At the end of a drone arm's forearm, a piece must carry the actuator that bends the wrist.

Datum: where the bending axis (z) crosses the forearm's axis (x, toward the tool).

- Forearm: carbon fibre tube, 32 mm outside, 29 mm bore, ending at x = −40 mm. A notch on its +z side takes a 2 mm dowel at x = −42.5.
- Actuator: front face at z = 19, body 47 mm across, down to z = −27.5. Four M2.5 threads on 41 mm, at 45°. The piece clamps its bearing and leaves 33 mm open. The wrist turns above z = 24.
- An end-stop pin of 3 mm stands at x = −20.5.
- A 3.4 mm cable leaves the tube and enters the actuator at z = −22.7, on the tube's side.
- The wrist puts 2 N m on the piece where it passes the actuator's body, in any direction.
- 60 a year.

The tube's axis and the actuator's face must be parallel to each other, so I mill the yoke in one piece from 7075-T6.

A ring 4 mm thick lies on the actuator's face and ends 1 mm under the turning wrist. An upright wall of 5.5 mm joins it to the tube. The wall starts at x = −24.5 mm, 1 mm behind the actuator's body.

Where the ring's plate meets the wall it is 32 mm wide: 2,000/(32 × 4²/6) = 23 MPa.

Toward the forearm, a collar of 32 mm continues the tube's outside, and a spigot of 28.9 mm goes 18 mm into it for bonding. A 2 mm hole in its top takes the dowel. A 25 mm bore makes the spigot light and lets the cable in.

The bore ends 2 mm inside the wall, so the cable turns down through a slot of 5 mm in the underside. The slot runs out through the wall, and the cable comes out right beside the actuator's inlet.

CAD program (FreeCAD, mm):

```python
"""Wrist yoke. The origin lies where the wrist's bending axis (A5) crosses the forearm's axis; x runs along the forearm and z along the bending axis."""

import math
import FreeCAD as App
import Part
from FreeCAD import Vector

BOND = 0.1  # play on the diameter of a bonded tube
KEY_D, KEY_AT = 2, 2.5  # the dowels that clock the tubes, and their distance from a tube's end
RING_T = 4
CABLE_GROOVE = 5
CLEAR = {2: 2.4, 2.5: 2.9, 3: 3.4, 4: 4.5}  # clearance holes
SUNK = 2.24


def circle_of(d, count, start=0):
    return [at_angle(d / 2, start + 360 * k / count) for k in range(count)]


def at_angle(r, degrees):
    return r * math.cos(math.radians(degrees)), r * math.sin(math.radians(degrees))


SMALL = dict(bearing=25, count=4, screw=2.5, ring_d=49, ring_pcd=41, ring_start=45)
A5_W = 19
FORE_D = 32
FORE_BORE = 29
FORE_SPIGOT = 18
YOKE_WALL, YOKE_COLLAR, YOKE_BORE, YOKE_SLOT = (-30, -24.5), -40, 25, (-47, -26)
WRIST_STOP = (20.5, 3)
STOP_GRIP = 0.02  # the end-stop pin's hole is reamed this much under size
X = Vector(1, 0, 0)
DOWN = Vector(0, 0, -1)


def drill(part, spots, d, depth, sink=None, way=DOWN):
    """Holes into a part, from the spots along way; sink: diameter of the countersink."""
    for spot in spots:
        part = part.cut(Part.makeCylinder(d / 2, depth, spot, way))
        if sink:
            part = part.cut(Part.makeCone(sink / 2, d / 2, (sink - d) / 2, spot, way))
    return part


def link_ring(part, j, z):
    """The bore and screw circle with which a link holds an actuator and clamps its output bearing; z is the height of the ring's outer side."""
    ring_bore = j["bearing"] + 8
    ring_screws = [Vector(x, y, z) for x, y in circle_of(j["ring_pcd"], j["count"], j["ring_start"])]
    part = drill(part, [Vector(0, 0, z)], ring_bore, RING_T, sink=ring_bore + 0.6)
    return drill(part, ring_screws, CLEAR[j["screw"]], RING_T, sink=SUNK * j["screw"])


YOKE_KEY = Vector(YOKE_COLLAR - KEY_AT, 0, FORE_BORE / 2)

j, end = SMALL, YOKE_COLLAR - FORE_SPIGOT
r = FORE_D / 2
x0 = YOKE_WALL[0]

ring = Part.makeCylinder(j["ring_d"] / 2, RING_T, Vector(0, 0, A5_W))
ring = ring.fuse(Part.makeBox(-x0, FORE_D, RING_T, Vector(x0, -r, A5_W))).removeSplitter()
# The upright edges where the ring meets its arm
hollow_corners = [e for e in ring.Edges
                  if e.BoundBox.ZLength > RING_T / 2 and x0 + 1 < e.CenterOfMass.x < 0]
ring = ring.makeFillet(6.5, hollow_corners)

corners = [Vector(x0, -r, 0), Vector(x0, -r, A5_W), Vector(x0, r, A5_W), Vector(x0, r, 0)]
outline = [Part.LineSegment(a, b).toShape() for a, b in zip(corners, corners[1:])]
outline.append(Part.Arc(corners[3], Vector(x0, 0, -r), corners[0]).toShape())
wall = Part.Face(Part.Wire(outline)).extrude(X * (YOKE_WALL[1] - x0))

collar = Part.makeCylinder(r, x0 - YOKE_COLLAR, Vector(YOKE_COLLAR, 0, 0), X)
spigot = Part.makeCylinder((FORE_BORE - BOND) / 2, x0 - end, Vector(end, 0, 0), X)
yoke = wall.multiFuse([ring, collar, spigot]).removeSplitter()
yoke = yoke.makeChamfer(0.6, [e for e in yoke.Edges if e.CenterOfMass.x < end + 0.01])

yoke = drill(yoke, [Vector(end, 0, 0)], YOKE_BORE, x0 + 2 - end, way=X)
yoke = drill(yoke, [YOKE_KEY], KEY_D, 3)
yoke = link_ring(yoke, j, A5_W + RING_T)
yoke = drill(yoke, [Vector(-WRIST_STOP[0], 0, A5_W + RING_T)], WRIST_STOP[1] - STOP_GRIP, RING_T)

# the harness leaves the tube here
g = CABLE_GROOVE / 2
left, right = YOKE_SLOT[0] + g, YOKE_SLOT[1] + 6 - g
slot = Part.Wire([
    Part.LineSegment(Vector(left, -g, -8), Vector(right, -g, -8)).toShape(),
    Part.Arc(Vector(right, -g, -8), Vector(right + g, 0, -8), Vector(right, g, -8)).toShape(),
    Part.LineSegment(Vector(right, g, -8), Vector(left, g, -8)).toShape(),
    Part.Arc(Vector(left, g, -8), Vector(left - g, 0, -8), Vector(left, -g, -8)).toShape(),
])
yoke = yoke.cut(Part.Face(slot).extrude(DOWN * FORE_D))

result = yoke.removeSplitter()
Part.show(result)
```
